Needed: the fixed abutment for the two drive springs of a transfer switch's snap mechanism. It bridges the gap between two frame plates.

- Frame plates: 3 mm steel, inner faces 43 mm apart, which can be pierced to suit. The joint must not work loose.
- Springs: upright, 14 mm outside, their axes 9 mm either side of the middle between the plates. Each pushes up with 210 to 365 N.
- A flat guide, 8 mm wide along the frame plates and 2.5 mm thick, stands in each spring and slides about 7 mm up and down through the seat.
- To the right, ribs of the case stand 10.3 mm from the springs' axes.
- To the left, a cam sweeps a 16.5 mm radius about a shaft 23.5 mm from the springs' axes and 20 mm below their upper ends.
- Quantity: 12,000 a year.

Two springs push up on a bridge that is held only at its ends, so bending decides its section. The seat is a flat 3 mm blank, 43 mm long and 24 mm wide. Two 8.4 x 3 mm windows let the guides slide with a little room to tilt, and leave 15.6 mm of width at the springs. From there to the middle of a frame plate is 14 mm: 365 x 14 / 23.4 mm³ = 218 MPa. S355 carries that; S235 would be almost at yield.

The width is not shared evenly. The ribs limit the right side to 10 mm, so the left side has 14 mm and passes above the cam. At 10 mm on both sides the stress would be 294 MPa.

An 8 x 3 mm tenon at each end passes through the frame plate and is staked over it. Its shear is 365 / 24 = 15 MPa. The blank is stamped and zinc-plated.

The model, in OpenSCAD:

```openscad
// Spring seat. A bridge staked between the frame plates. Both drive springs bear on it, and their guides slide through it.

$fn = 96;

SIDES = [1, -1];
DECKS_MIDDLE = 85;
BASE_DEPTH = 47;
COVER_DEPTH = 19;
DECKS_FRONT = DECKS_MIDDLE + BASE_DEPTH + COVER_DEPTH;
MOUTH_Z = -23.5;   // a step in the base of the switch deck beside the mechanism, from that base's joint with its cover
FRAME_PLAY = 0.5;  // the room between it and the mechanism's rear plate
STAKE_H = 1;
STAKE_SPREAD = 0.6;
PLATE_T = 3;
// their inner faces
REAR_PLATE = DECKS_MIDDLE + BASE_DEPTH + MOUTH_Z - FRAME_PLAY;
FRONT_PLATE = DECKS_FRONT;
FRAME_SPAN = FRONT_PLATE - REAR_PLATE;
GUIDE_W = 8;
GUIDE_OFFSET = 9;
SEAT_T = 3;
SEAT_SIDES = [-14, 10];
SEAT_TENON = 8;

module rect(x0, x1, y0, y1, r = 0) {
    offset(r = r) offset(delta = -r)
        translate([x0, y0]) square([x1 - x0, y1 - y0]);
}

// A flat tenon that leaves y = root, passes a plate and is spread behind it.
module staked_tab(root, width, grip) {
    face = root + grip;
    half = width / 2;
    spread = half + STAKE_SPREAD;
    polygon([
        [half, root], [half, face], [spread, face], [spread, face + STAKE_H],
        [-spread, face + STAKE_H], [-spread, face], [-half, face], [-half, root]
    ]);
}

module seat_outline() {
    difference() {
        rect(SEAT_SIDES[0], SEAT_SIDES[1], -FRAME_SPAN / 2, FRAME_SPAN / 2, SEAT_T / 2);
        for (s = SIDES)
            translate([0, s * GUIDE_OFFSET])
                square([GUIDE_W + 0.4, SEAT_T], center = true);
    }
}

module seat() {
    linear_extrude(SEAT_T, center = true) {
        seat_outline();
        for (s = SIDES)
            scale([1, s]) staked_tab(FRAME_SPAN / 2, SEAT_TENON, PLATE_T);
    }
}

seat();
```
